Two of these short shafts sit in each robot wrist, 3,000 a year, and each carries a bevel gear at one end and a spur gear at the other, passing on 4 N·m at 4,800 rpm in grease. Measured out from the point where the bevel gears' axes meet, the bevel gear sits from 14.5 to 25.5 mm, two ball bearings of 12 × 28 × 8 mm from 26 to 34 and from 55 to 63 mm, and the spur gear from 63 to 79 mm. Both gears have 12 mm bores with 4 mm keyways, the mating bevel gear comes close to the inner end, and a cover closes the room 83 mm out. A shim ring, nominally 0.5 mm thick and chosen from 0.2 to 0.8 mm, lies on each side of the bevel gear: the one toward the bearing sets the mesh, the one toward the circlip takes up the play.

Both gears and both bearings have 12 mm bores, so the shaft is 12 mm at both ends with one 15 mm collar between the bearings, from 34 to 55 mm. The collar gives each inner ring a shoulder, and everything is pushed on from its own end.

Heat-treated 42CrMo4 bar is turned, the two keyseats are milled and the journals ground 0.01 mm over size, so the inner rings sit tight. Ball bearings bring their own races, so the surface needs no case-hardening.

A keyseat 2.5 mm deep leaves a 9.5 mm core, and 4 N·m gives it about 24 MPa. Grooves for circlips at 12.9 and 79 mm keep the gears on. The shaft runs from 11.5 to 81.5 mm, which leaves 1.5 mm to the cover.

The model, in CadQuery:

```python
"""Cross shaft."""

import cadquery as cq

P9 = 0.02
K5 = 0.01
KEY_12 = (12, 4, 4, 2.5, 10)  # DIN 6885 A: shaft, w, h, sunk, length
TWIST_MITRE = (14.5, 25.5)  # front, back: from the apex
CROSS_BEARINGS = (26, 55)
CROSS_SHAFT = [(12 + K5, 11.5), (12 + K5, 34), (15, 34), (15, CROSS_BEARINGS[1]), (12 + K5, CROSS_BEARINGS[1]), (12 + K5, 81.5)]  # (diameter, z) corners
GROOVES = [(11.5, 12.9, 1.1), (11.5, 79, 1.1)]  # (diameter, z, width)
EDGE = 0.3


def mitre_key_z(mitre):
    front, back = mitre
    return (front + back) / 2


CROSS_KEYS = (mitre_key_z(TWIST_MITRE), 72)


def turned(outside, grooves, edge):
    corners = [(d / 2, z) for d, z in outside]
    body = (
        cq.Workplane("XZ")
        .polyline([(0, corners[0][1]), *corners, (0, corners[-1][1])])
        .close()
        .revolve(360, (0, 0, 0), (0, 1, 0))
        .edges("<Z or >Z")
        .chamfer(edge)
        .edges(cq.selectors.RadiusNthSelector(-1))
        .chamfer(edge)
    )
    for d, z, width in grooves:
        body = body.cut(cq.Workplane("XY", origin=(0, 0, z)).circle(d / 2 + 3).circle(d / 2).extrude(width))
    return body


def keyseats(key, seats):
    shaft, w, h, sunk, length = key
    return (
        cq.Workplane("YZ", origin=(shaft / 2 - sunk, 0, 0))
        .pushPoints([(0, z) for z in seats])
        .slot2D(length, w - P9, 90)
        .extrude(h)
    )


result = turned(CROSS_SHAFT, GROOVES, EDGE).cut(keyseats(KEY_12, CROSS_KEYS))
```
